A control horn stands on top of a foam elevon, and its two posts pass through to the underside. Your part closes the joint from below and spreads the horn's load.

Datum: the hinge line, projected onto the underside. The posts are 4.8 mm across, at 10.2 and 20.4 mm behind it, with pilot holes for 2.2 mm tapping screws whose heads are 4.2 mm across. A 5 mm carbon tube lies between the posts, flush with the foam. The underside is flat from 5 to 47 mm behind the hinge.

At servo stall the pushrod puts 0.3 N m through the horn. The underside slides over grass at landing and sees sun. The aircraft has two of these, so 6,000 a year.

Foam crushes under a screw head, so the load needs area. The plate is 36 mm wide and 28 mm long, from 6.5 to 34.5 mm behind the hinge. Even if it took the whole 0.3 N m alone, the pressure at its edge would be 6 × 300 / (36 × 28²) = 0.06 MPa.

At stall the two screws, 10.2 mm apart, share the moment with about 29 N each. A thickness of 2 mm carries that under their heads. The holes are 2.4 mm, which clears the screws and leaves 0.9 mm of head bearing all round.

The upper face is flat, so it is glued to the foam and to the tube at once, and the horn then drives the tube directly. The corners have a 4 mm radius, and a 0.8 mm chamfer runs round the lower edge so that grass slides past. It is moulded in ASA, parted at the glued face.

CAD program (FreeCAD, mm):

```python
"""Horn plate. Origin: under the hinge line, in the face that is glued to the elevon and its tube."""

import FreeCAD as App
import Part
from FreeCAD import Vector

WALL = 2
HORN_POSTS = (10.2, 20.4)
HORN_PLATE = (6.5, 34.5, 36)  # screwed to the posts under the elevon: from and to behind the hinge, width

start, end, wide = HORN_PLATE
plate = Part.makeBox(wide, end - start, WALL, Vector(-wide / 2, start, -WALL))
corners = [e for e in plate.Edges if abs(e.CenterOfMass.z + WALL / 2) < 1e-4]
plate = plate.makeFillet(4, corners)
rim = [e for e in plate.Edges if abs(e.CenterOfMass.z + WALL) < 1e-4]
plate = plate.makeChamfer(0.8, rim)
for y in HORN_POSTS:
    plate = plate.cut(Part.makeCylinder(1.2, WALL + 2, Vector(0, y, -WALL - 1)))

result = plate
Part.show(result)
```
